This gearbox housing, at the end of a welding robot's forearm, carries the bending wrist on one side only.

Datum: bend axis and forearm axis; "out" runs along the bend axis, u across.
- Rear face 132 behind the bend axis. M5 threads at (u, out) (-5, 101), (38.5, 97); M5 screws at (±41.5, 38); Ø4 dowels at (-20, 36), (14, 36).
- Wrist bearing 70 × 86 × 8, 62 to 70 out. Its retaining ring, eight M3 on Ø94, sits on a face 60.5 out.
- Ring gears up to Ø88, beyond 73 out; cover at 106 out, eight M3 on Ø96.
- Two gear shafts along the forearm at (-26, 87.5) and (16, 89). Each has four 10 × 26 × 8 bearings, a 17 mm spacer and an M28 × 1 ring nut; wheels Ø33. Thrust 1.9 kN.
- Motor pinions Ø16.2 at (-21, 64.6), (21, 66.1), 19 deep, with end screws to 24.
- Mastering gauge for the bend: a Ø3 pin in the side at negative u, 66 out and 7 behind the bend axis, in line with one in the wrist.
- At most 120 wide; grease-tight.
- 800 a year.

The bend bearing and both shafts must lie true to each other for the gears to mesh, so one piece holds all their seats. A356 is sand cast with a core for the gear chamber, then milled from both sides and the rear.

The head round the bend axis is an octagon, 107 mm across. With a chamber of Ø90 and the draft, that leaves about 7.6 mm at the flats by the cover, enough for the M3 threads of ring and cover. Toward the rear it becomes a box that reaches in to 24 mm from the forearm's axis, where the inner screws and dowels lie.

Each shaft has one straight bore, 49 mm long, for its bearings and spacer. The ring nut clamps them against a collar, and the two take the 1.9 kN. The two bores are 42 mm apart and keep 16 mm of metal between them. The wheel and pinion rooms, 21 mm deep, open at the rear face, so the shafts go in from there.

Plugged grease ports lie above and below the chamber, and one more leaves each spur room.

The model, in build123d:

```python
"""Wrist housing.

The origin is where the bend axis meets the forearm's axis: x runs forward along the forearm, out is -y, and u is -z.
J5 is the bend axis, and J6 the tool's, which is driven through this housing too.
"""

import math
from functools import cache
from typing import NamedTuple
from build123d import *

PITCH = {3: 0.5, 4: 0.7, 5: 0.8, 6: 1, 8: 1.25, 10: 1.5, 12: 1.75, 16: 2, 28: 1}  # ISO 261: coarse, and fine for M28
CLEAR = {3: 3.4, 4: 4.5, 5: 5.5, 6: 6.6, 8: 9, 10: 11, 12: 13.5, 16: 18}  # ISO 273
SINK = {3: 6, 4: 8, 5: 10, 6: 11, 8: 15, 10: 18, 12: 20, 16: 34}
LEAD_IN = 0.5
STOCK = 3
DRAFT = 1.5
LIGHT_FIT = 0.01
RAMP_LENGTH, RAMP_ANGLE = 2, 20  # ISO 3601, DIN 3760: an O-ring's way into its bore, and a lip's way onto its track
WAYS = {"+X": (0, 90, 0), "-X": (0, -90, 0), "+Y": (-90, 0, 0), "-Y": (90, 0, 0), "+Z": (0, 0, 0), "-Z": (180, 0, 0)}
FLIP = Rot(180, 0, 0)


def facing(way, x=0, y=0, z=0):
    """A place on a face that looks along way."""
    return Pos(x, y, z) * Rot(*WAYS[way])


def side(out, x=0, z=0):
    """A place that looks outward along the bend axis, toward -y."""
    return facing("-Y", x, -out, z)


def up(height):
    return Pos(0, 0, height)


def polar(radius, angle):
    return radius * math.cos(math.radians(angle)), radius * math.sin(math.radians(angle))


def spots(place, points):
    return [place * Pos(p[0], p[1]) for p in points]


def bolt_circle(place, d, count, start=0):
    return spots(place, [polar(d / 2, start + 360 * k / count) for k in range(count)])


def corners(x0, y0, x1, y1, radius=0):
    return [(x0, y0, radius), (x1, y0, radius), (x1, y1, radius), (x0, y1, radius)]


def octagon(across, radius):
    return [(*polar(across / 2 / math.cos(math.pi / 8), 22.5 + 45 * k), radius) for k in range(8)]


class Holes(NamedTuple):
    """Like holes, each going down from its place. sink: diameter and height of a counterbore above the place; point: the drill's cone, in diameters."""
    places: list
    d: float
    depth: float
    kind: str = "drilled"
    blind: bool = False
    sink: tuple = ()
    point: float = 0.18

    @property
    def drill(self):
        return {"drilled": self.d, "reamed": round(self.d - 0.2, 1)}.get(self.kind) or self.d - PITCH[self.d]

    @property
    def drill_depth(self):
        return self.depth + (2 * PITCH[self.d] if self.kind == "tapped" else 1)


class Bore(NamedTuple):
    """A round seat going down from its place, opened from a cored hole. It is finished to size if it has a lead-in, or is fine."""
    place: Location
    d: float
    depth: float
    cored: float = 0
    lead_in: float = 0
    fine: bool = False


class Ramp(NamedTuple):
    """The slim cone at the mouth of a bore that an O-ring enters."""
    place: Location
    d: float


class Land(NamedTuple):
    """A round face at its place, cleared of the stock above it. With a spigot, inner is the spigot's diameter."""
    place: Location
    inner: float
    outer: float
    stock: float
    spigot: float = 0


class Flat(NamedTuple):
    """An oblong face or pocket floor at its place, cleared of the stock above it."""
    place: Location
    x0: float
    y0: float
    x1: float
    y1: float
    stock: float
    radius: float = 11


class BackFace(NamedTuple):
    """A seat that looks away from its place's z axis, and is faced through the bore in its middle."""
    place: Location
    d: float
    stock: float


class Gear(NamedTuple):
    """backlash comes off each tooth. A pair's sum covers the bands on its centres and the quench, as the flanks are hobbed and not ground"""
    module: float
    teeth: int
    width: float
    bore: float
    backlash: float
    hub: tuple = ()


class Hypoid(NamedTuple):
    """A lapped set: teeth of pinion and ring, the offset (negative for a left hand), the pinion's diameter and axial pitch, the working depth, and the ring's toothed radii."""
    starts: int
    teeth: int
    offset: float
    d: float
    pitch: float
    depth: float
    radii: tuple

    @property
    def rise(self):
        """From the tips of the ring's teeth to the pinion's axis."""
        return self.d / 2 - self.depth

    def half_tooth(self, radius):
        """Half the thickness of the pinion's tooth, in pitches."""
        return 0.13 + (self.d / 2 - radius) * math.tan(math.radians(20)) / self.pitch


def clearance(places, size, depth, sunk=0):
    return Holes(places, CLEAR[size], depth, sink=(SINK[size], sunk) if sunk else ())


def tapped(places, size, depth, blind=True, sink=()):
    return Holes(places, size, depth, "tapped", blind, sink)


def reamed(places, d, depth, blind=True):
    return Holes(places, d, depth, "reamed", blind)


def grease_way(place, length, blind=False):
    """A drilling into a gear room, tapped at its mouth for a flush plug."""
    return [Holes([place], FLUSH_PLUG - PITCH[FLUSH_PLUG], length, blind=blind, point=0.3), tapped([place], FLUSH_PLUG, PLUG_SUNK + FLUSH_PLUG + 2, False)]


def zero_marks(*places):
    """Holes for the pins of a mastering gauge. A joint has one in each link, and they lie in line at its zero"""
    return Holes(places, 3, 3, blind=True, point=0.3)


def centres(a, b):
    return a.module * (a.teeth + b.teeth) / 2


FOREARM = 900
WRIST_PINION, WRIST_WHEEL = Gear(0.6, 25, 12, 8, 0.06), Gear(0.6, 53, 10, 10, 0.08, (17, 14))
J5_OFFSET = 26
J6_OFFSET = 16
J5_HYPOID, J6_HYPOID = Hypoid(2, 69, -J5_OFFSET, 12, 2.85, 1.5, (35.5, 44)), Hypoid(3, 41, J6_OFFSET, 10.6, 3.5, 1.1, (21, 30))  # leads of 10 and 19 degrees: both drive back
WRIST_BEARING = (70, 86, 8)
SHAFT_BEARING = (10, 26, 8)
FLUSH_PLUG = 8
PLUG_SUNK = 3
FOREARM_END = 760
OUTER_WRIST_SCREWS, INNER_WRIST_SCREWS, WRIST_DOWELS = [((J6_OFFSET - J5_OFFSET) / 2, -101), (38.5, -97)], [(-41.5, -38), (41.5, -38)], [(-20, -36), (14, -36)]
PLATE_THICK = 8
WRIST_ROOT = FOREARM_END + PLATE_THICK - FOREARM
ROOT_FACE = facing("+X", WRIST_ROOT)
ROOT_INNER = 24
WRIST_INNER, WRIST_PARTING, WRIST_OUTER, WRIST_COVER_SEAT, WRIST_ACROSS = 60.5, 72, 110, 106, 107
J5_BEARING_OUT = 62
WRIST_CHAMBER = 90
J5_SHAFT_OUT, J6_SHAFT_OUT = 87.5, 89  # the J6 pinion passes over the teeth of the J5 ring
MOTOR_OFFSET, SPUR_ROOM, SHAFT_SPACER, PINION_WAY = 21, 21, 17, 21
RING_NUT, RING_NUT_LENGTH, RING_NUT_THREAD = 28, 10, 7  # clamps the outer rings of a pinion's two tandem pairs, which stand back to back
SHAFT_SEAT = SPUR_ROOM + RING_NUT_LENGTH
SHAFT_COLLAR = SHAFT_SEAT + SHAFT_SPACER + 4 * SHAFT_BEARING[2]
WRIST_LUG = 12
SHAFTS = [Pos(J5_HYPOID.offset, -J5_SHAFT_OUT), Pos(J6_HYPOID.offset, -J6_SHAFT_OUT)]  # on the root face
WRIST_MOTORS = [Pos(x, math.sqrt(centres(WRIST_PINION, WRIST_WHEEL) ** 2 - (x - shaft.position.X) ** 2) + shaft.position.Y) for shaft, x in zip(SHAFTS, (-MOTOR_OFFSET, MOTOR_OFFSET))]
WRIST_PORTS = tapped([facing(way, 0, -J6_SHAFT_OUT, z) for way, z in (("+Z", 56), ("-Z", -56))], FLUSH_PLUG, 12, False)  # fill and drain
SPUR_OUTLETS = [ROOT_FACE * facing("+Y", motor.position.X, -ROOT_INNER, 14) for motor in WRIST_MOTORS]
WRIST_HOUSING_DRILLINGS = [WRIST_PORTS, *(cut for place in SPUR_OUTLETS for cut in grease_way(place, 33)), zero_marks(Pos(-7, -66, 54))]
RETAINER_SCREWS = (94, 8, 22.5)
WRIST_COVER_SCREWS = (96, 8)
WRIST_HOUSING_CUTS = {
    "inner face": Land(side(WRIST_INNER) * FLIP, 70, 122, STOCK + 1),
    "bearing seat": Bore(side(WRIST_INNER) * FLIP, WRIST_BEARING[1], J5_BEARING_OUT + WRIST_BEARING[2] - WRIST_INNER, 74, LEAD_IN),
    "shoulder": Bore(side(J5_BEARING_OUT + WRIST_BEARING[2]) * FLIP, 82, 3, 74),
    "retainer threads": tapped(bolt_circle(side(WRIST_INNER) * FLIP, *RETAINER_SCREWS), 3, 8),
    **{f"screw pocket {k + 1}": Flat(side(44) * FLIP, WRIST_ROOT + WRIST_LUG, z - 12, -76, z + 12, 22, 3) for k, z in enumerate((-46, 46))},
    "cover seat": Land(side(WRIST_COVER_SEAT), 70, 118, 5),
    "gear chamber": Bore(side(WRIST_COVER_SEAT), WRIST_CHAMBER, 34, 74, LEAD_IN),
    "cover threads": tapped(bolt_circle(side(WRIST_COVER_SEAT), *WRIST_COVER_SCREWS), 3, 7),
    "root face": Flat(ROOT_FACE * FLIP, -62, 8, 62, 124, 6),
    **{f"J{5 + k} wheel room": Bore(ROOT_FACE * p * FLIP, 35, SPUR_ROOM) for k, p in enumerate(SHAFTS)},
    **{f"J{5 + k} pinion room": Bore(ROOT_FACE * p * FLIP, 22, SPUR_ROOM) for k, p in enumerate(WRIST_MOTORS)},
    **{f"J{5 + k} ring nut bore": Bore(ROOT_FACE * p * up(SPUR_ROOM) * FLIP, RING_NUT - PITCH[RING_NUT], RING_NUT_LENGTH) for k, p in enumerate(SHAFTS)},
    **{f"J{5 + k} bearing bore": Bore(ROOT_FACE * p * up(SHAFT_SEAT) * FLIP, SHAFT_BEARING[1] - LIGHT_FIT, SHAFT_COLLAR - SHAFT_SEAT, fine=True) for k, p in enumerate(SHAFTS)},
    "collar rooms": Holes([ROOT_FACE * p * up(SHAFT_COLLAR) * FLIP for p in SHAFTS], PINION_WAY, 4, blind=True),
    "pinion ways": Holes([ROOT_FACE * p * up(SHAFT_COLLAR) * FLIP for p in SHAFTS], 16, 23),
    "end screw rooms": Holes([ROOT_FACE * p * up(SPUR_ROOM) * FLIP for p in WRIST_MOTORS], 9, 3, blind=True),
    "ring nut threads": tapped([ROOT_FACE * p * up(SPUR_ROOM) * FLIP for p in SHAFTS], RING_NUT, RING_NUT_THREAD, False),
    "root threads": tapped([p * FLIP for p in spots(ROOT_FACE, OUTER_WRIST_SCREWS)], 5, 12.5),
    "root screw holes": clearance([p * FLIP for p in spots(ROOT_FACE, INNER_WRIST_SCREWS)], 5, WRIST_LUG),
    "root dowels": reamed([p * FLIP for p in spots(ROOT_FACE, WRIST_DOWELS)], 4, 6),
}


def outline(points, place=up(0)):
    """A face from corners (x, y, radius)."""
    face = Face(Wire.make_polygon([(x, y, 0) for x, y, _ in points]))
    for x, y, radius in points:
        if radius:
            face = face.fillet_2d(radius, [face.vertices().sort_by_distance((x, y, 0))[0]])
    return place * (face if face.normal_at().Z > 0 else -face)


def disc(d, place=up(0)):
    return place * Face(Wire.make_circle(d / 2))


def chamfered(profile):
    """The corners (radius, z, rounding) of a turned profile of (diameter, z, chamfer); a negative chamfer is a rounding."""
    points, result = [Vector(p[0] / 2, p[1]) for p in profile], []
    for k, (point, given) in enumerate(zip(points, profile)):
        near, edge = (points[k - 1], points[(k + 1) % len(points)]), sum(given[2:])
        result += [tuple(point + (n - point).normalized() * edge) for n in near] if edge > 0 else [(point.X, point.Y, -edge)]
    return result


def turn(profile, place=up(0), mode=Mode.ADD):
    """Revolves a profile about the z axis of a place."""
    return revolve(outline(chamfered(profile), place * side(0)), Axis.Z.located(place), mode=mode)


def rod(d, z0, z1, bore=0):
    return [(bore, z0), (d, z0), (d, z1), (bore, z1)]


def removed_by(cut):
    """The solids that a machined feature takes away."""
    if isinstance(cut, Flat):
        return [extrude(outline(corners(*cut[1:5], cut.radius), cut.place), cut.stock, mode=Mode.PRIVATE)]
    if isinstance(cut, BackFace):
        return [turn(rod(cut.d, -cut.stock, 0), cut.place, Mode.PRIVATE)]
    if isinstance(cut, Ramp):
        return [turn([(0, -RAMP_LENGTH), (cut.d, -RAMP_LENGTH), (cut.d + 2 * RAMP_LENGTH * math.tan(math.radians(RAMP_ANGLE)), 0), (0, 0)], cut.place, Mode.PRIVATE)]
    if isinstance(cut, Land):
        profile = rod(cut.outer, 0, cut.stock, cut.inner)
        if cut.spigot:
            profile[3:] = [(cut.inner - 2 * LEAD_IN, cut.spigot), (cut.inner, cut.spigot - LEAD_IN)]
        return [turn(profile, cut.place, Mode.PRIVATE)]
    if isinstance(cut, Bore):
        mouth = [(cut.d, -cut.lead_in), (cut.d + 2 * cut.lead_in, 0)] if cut.lead_in else [(cut.d, 0)]
        return [turn([(0, -cut.depth), (cut.d, -cut.depth), *mouth, (0, 0)], cut.place, Mode.PRIVATE)]
    end = [(0, -cut.depth - 0.5), (cut.d, -cut.depth - 0.5)]
    if cut.blind:
        end = [(0, -cut.drill_depth - cut.point * cut.drill), (cut.drill, -cut.drill_depth), (cut.drill, -cut.depth), (cut.d, -cut.depth)]
    mouth = [(cut.sink[0], 0), cut.sink, (0, cut.sink[1])] if cut.sink else [(0, 0)]
    return [turn([*end, (cut.d, 0), *mouth], place, Mode.PRIVATE) for place in cut.places]


def machine(*cuts):
    """Takes faces, bores and holes out of the piece that is being built."""
    if cuts:
        add([solid for cut in cuts for solid in removed_by(cut)], mode=Mode.SUBTRACT)


def boss(sketch, height, edge=0, taper=DRAFT, mode=Mode.ADD):
    """A drafted extrusion whose far edge is rounded."""
    solid = extrude(sketch, height, taper=taper, mode=Mode.PRIVATE).solid()
    if edge:
        far = solid.faces().sort_by(Axis(sketch.center(), sketch.normal_at() * height))[-1]
        solid = solid.fillet(edge, far.edges())
    add(solid, mode=mode)


@cache
def wrist_housing_body():
    head, root = octagon(WRIST_ACROSS, 22), WRIST_ROOT - 4
    plan = [*head[5:], *head[:3], (-44, 44, 30), (root, 48, 0), (root, -48, 0), (-44, -44, 30)]
    with BuildPart() as body:
        boss(outline(plan, side(WRIST_PARTING)), WRIST_OUTER - WRIST_PARTING)
        chamfer(body.edges().group_by(Axis.Y)[0].filter_by(lambda e: e.center().X > WRIST_ROOT), 4)
        boss(outline(plan, side(WRIST_PARTING)), WRIST_INNER - STOCK - WRIST_PARTING)
        loft([outline([(root + 0.5, -47.5, 1), (-66, -43, 8), (-66, 43, 8), (root + 0.5, 47.5, 1)], side(WRIST_INNER)),
              outline([(root + 1.5, -46.5, 1), (-112, -45.2, 6), (-112, 45.2, 6), (root + 1.5, 46.5, 1)], side(ROOT_INNER))], ruled=True)
    return body.part


def wrist_housing_room():
    return extrude(disc(76, side(40)), 90, mode=Mode.PRIVATE)


with BuildPart() as housing:
    add(wrist_housing_body())
    add(wrist_housing_room(), mode=Mode.SUBTRACT)
    machine(*WRIST_HOUSING_CUTS.values())
    machine(*WRIST_HOUSING_DRILLINGS)

result = housing.part
```
